- Tip of the parking stand on a small scooter: it grips the ground and spares floors.
- Goes on the plain end of a chromed steel rod, 8 mm in diameter, with a 0.7 mm chamfer. At least 40 mm of rod is free.
- With the stand down, the rod leans about 16 degrees from vertical and presses with up to 150 N.
- Folded, the rod's end lies beside a painted wall, about 20 mm from its axis.
- Must stay on when kicked, yet be replaceable by hand without glue.
- Rain, road salt, sun. 20,000 a year.

It has to grip both the rod and the road, so I mould it in EPDM, which stands sun and salt. The bore is 7.7 mm for an 8 mm rod, a stretch of 4 per cent that holds it without glue over 12 mm of depth. The mouth opens to 8.8 mm to start it on the rod.

Under the rod's end lie 6 mm of rubber. Inside its chamfer the rod's end is flat over 6.6 mm, and 150 N on those 34 mm² is 4.4 MPa, so the steel doesn't cut through soon. The sole is a dome of about 13.5 mm radius: at 16 degrees of lean it touches 3.7 mm from the centre, well inside its 8.5 mm edge.

Outside, it tapers from 17 mm at the sole's edge to 12.4 at the mouth. The mould parts at that widest edge, and the foot clears the wall by at least 11 mm.

The part in FreeCAD (millimetres):

```python
"""Stand foot. Z from the mouth to the sole; it is stretched over the rod."""

import math

import FreeCAD as App
import Part
from FreeCAD import Vector

FOOT_L, FOOT_FLOOR, FOOT_DOME = 18, 6, 3

profile = Part.makePolygon([
    Vector(8.5, 0, FOOT_L - FOOT_DOME),
    Vector(6.2, 0, 0),
    Vector(4.4, 0, 0),
    Vector(3.85, 0, 0.8),
    Vector(3.85, 0, FOOT_L - FOOT_FLOOR),
    Vector(0, 0, FOOT_L - FOOT_FLOOR),
    Vector(0, 0, FOOT_L),
])

# The dome is centred on the axis, so the sole is level at its middle
dome_r = (8.5**2 + FOOT_DOME**2) / (2 * FOOT_DOME)
half = math.asin(8.5 / dome_r) / 2
dome = Part.Arc(
    Vector(0, 0, FOOT_L),
    Vector(dome_r * math.sin(half), 0, FOOT_L - dome_r + dome_r * math.cos(half)),
    Vector(8.5, 0, FOOT_L - FOOT_DOME),
).toShape()

face = Part.Face(Part.Wire(profile.Edges + [dome]))
foot = face.revolve(Vector(0, 0, 0), Vector(0, 0, 1), 360)

result = foot
Part.show(result)
```
